We need a removable cover for the electronics bay under a small drone, 100,000 a year. Datum: x left, y to the tail, z up.

The hull's underside is at z 10.5 and its floor is 1.2 mm thick. The bay opening is 27 mm wide from y −18.5 to 24, with an 18 mm wide lane running on to y −25.4. Behind the rear edge, the top of the floor is free to y 27 and z 14. Pilot holes for 1.7 × 5 mm screws are at (±11.3, −22.2).

Inside, a 26 mm wide video board, y −18 to 20, has its lower face at z 11.2. It is taped on, and its edges want backing. It gives off about 1.3 W downward, and cables hang to z 8.2. Stay above z 5, because the ground is close at the front. Owners never open it; service staff do.

Cables reach down to z 8.2, below the hull's underside, so a flat plate will not do. The cover is a shallow ABS tub, injection moulded, with its outer floor at z 6.7. Its 1.2 mm wall leaves 0.3 mm under the lowest cable. The sides lean 8°, which also frees it from the mould.

For the heat, three rows of nine slots, each 1.3 × 10 mm, open about 340 mm² right below the board.

Two hooks, 4 mm wide, reach 1.4 mm over the hull's floor at the rear, so only the front needs screws. The two heads sit in wells. Service takes two screws and a tilt.

Four ribs at the sides centre the tub in the opening with about 0.2 mm a side. They rise to 0.1 mm below the board's edges, so the board cannot drop if its tape lets go.

The model, in FreeCAD:

```python
"""Belly cover."""

import math

import FreeCAD as App
import Part
from FreeCAD import Vector

WALL = 1.2
DRAFT = 1.0
RIB_DRAFT = 0.6
GAP = 0.1  # between mouldings that sit side by side
CLEAR_D = 2.0
WELL_D = 4.0
BELLY_Z = 10.5
HATCH_X = 13.5
HATCH_REAR_Y = 24
BAY_ROOF_Z = 13
TUB_FRONT_Y, TUB_Z, TUB_LEAN, TUB_RIBS_Y = -26.2, 6.7, 8, (3, 15)  # the belly cover
HATCH_SCREW, HATCH_TAB_X, HATCH_TAB_W, HATCH_TAB_L = (11.3, -22.2), 6, 4, 1.4
VENT_W, VENT_PITCH, VENT_L, VENT_COUNT, VENT_ROWS = 1.3, 2.8, 10, 9, (-10, 2, 14)
VIDEO_Z = BAY_ROOF_Z - 1
VIDEO_T = 0.8
SIDES = (1, -1)


def tan(angle):
    return math.tan(math.radians(angle))


def outline(x0, x1, y0, y1, z, r=0.0, inset=0.0):
    """The rectangle at height z with corners of radius r, drawn in by inset."""
    x0, x1, y0, y1 = x0 + inset, x1 - inset, y0 + inset, y1 - inset
    if not r:
        return Part.makePolygon([Vector(x0, y0, z), Vector(x1, y0, z), Vector(x1, y1, z), Vector(x0, y1, z), Vector(x0, y0, z)])
    r -= inset
    centres = [(x1 - r, y0 + r, -90), (x1 - r, y1 - r, 0), (x0 + r, y1 - r, 90), (x0 + r, y0 + r, 180)]
    corners = []
    for x, y, start in centres:
        angles = [math.radians(start + turn) for turn in (0, 45, 90)]
        corners.append([Vector(x + r * math.cos(a), y + r * math.sin(a), z) for a in angles])
    edges = []
    for corner, following in zip(corners, corners[1:] + corners[:1]):
        edges.append(Part.Arc(*corner).toShape())
        edges.append(Part.LineSegment(corner[-1], following[0]).toShape())
    return Part.Wire(edges)


def drafted(x0, x1, y0, y1, start, end, draft=DRAFT, r=0.0, inset=0.0):
    """The outline at start, carried to end; it narrows on the way by draft, or widens if that is negative."""
    narrowed = inset + abs(end - start) * tan(draft)
    return Part.makeLoft([outline(x0, x1, y0, y1, start, r, inset), outline(x0, x1, y0, y1, end, r, narrowed)], True, True)


def pair(shape):
    return [shape, shape.mirror(Vector(0, 0, 0), Vector(1, 0, 0))]


def tub_form(wall=0.0):
    return drafted(-HATCH_X - WALL, HATCH_X + WALL, TUB_FRONT_Y, HATCH_REAR_Y - 2 * GAP, BELLY_Z, TUB_Z + wall, TUB_LEAN, 2.4, wall)


def vent(x, y):
    r, half = VENT_W / 2, (VENT_L - VENT_W) / 2
    a, b = Vector(x + r, y - half, TUB_Z), Vector(x + r, y + half, TUB_Z)
    c, d = Vector(x - r, y + half, TUB_Z), Vector(x - r, y - half, TUB_Z)
    wire = Part.Wire([
        Part.LineSegment(a, b).toShape(),
        Part.Arc(b, Vector(x, y + VENT_L / 2, TUB_Z), c).toShape(),
        Part.LineSegment(c, d).toShape(),
        Part.Arc(d, Vector(x, y - VENT_L / 2, TUB_Z), a).toShape(),
    ])
    return Part.Face(wire).extrude(Vector(0, 0, WALL))


floor, rear = BELLY_Z + WALL, HATCH_REAR_Y - 2 * GAP

cover = tub_form().cut(tub_form(WALL))
cover = cover.cut([vent((k - (VENT_COUNT - 1) / 2) * VENT_PITCH, y) for y in VENT_ROWS for k in range(VENT_COUNT)])

for side in SIDES:
    at = Vector(side * HATCH_SCREW[0], HATCH_SCREW[1], TUB_Z)
    height = BELLY_Z - TUB_Z
    boss_r = (WELL_D + 1.8) / 2
    boss = Part.makeCone(boss_r + height * tan(DRAFT), boss_r, height, at)
    cover = cover.fuse(boss.common(tub_form(WALL / 2))).removeSplitter()
    well_r, depth = (WELL_D - 0.3) / 2, height - WALL
    well = Part.makeCone(well_r, well_r - depth * tan(RIB_DRAFT), depth, at)
    cover = cover.cut(well).cut(Part.makeCylinder(CLEAR_D / 2, height, at))

hook = [(rear - WALL, BELLY_Z), (rear, BELLY_Z), (rear, floor + GAP), (HATCH_REAR_Y + HATCH_TAB_L, floor + GAP), (HATCH_REAR_Y + HATCH_TAB_L, floor + WALL), (rear - WALL, floor + WALL)]
profile = Part.makePolygon([Vector(HATCH_TAB_X - HATCH_TAB_W / 2, y, z) for y, z in hook + hook[:1]])
added = pair(Part.Face(profile).extrude(Vector(HATCH_TAB_W, 0, 0)))

# four ribs centre the cover in the bay and back up the edges of the board
for y in TUB_RIBS_Y:
    added += pair(drafted(HATCH_X - WALL, HATCH_X - 2 * GAP, y - 0.5, y + 0.5, VIDEO_Z - VIDEO_T - GAP, TUB_Z + WALL / 2, -RIB_DRAFT))
    added += pair(drafted(HATCH_X - WALL / 2, HATCH_X + 0.3, y - 0.4, y + 0.4, BELLY_Z, TUB_Z + WALL / 2, -RIB_DRAFT))

result = cover.fuse(added).removeSplitter()
Part.show(result)
```
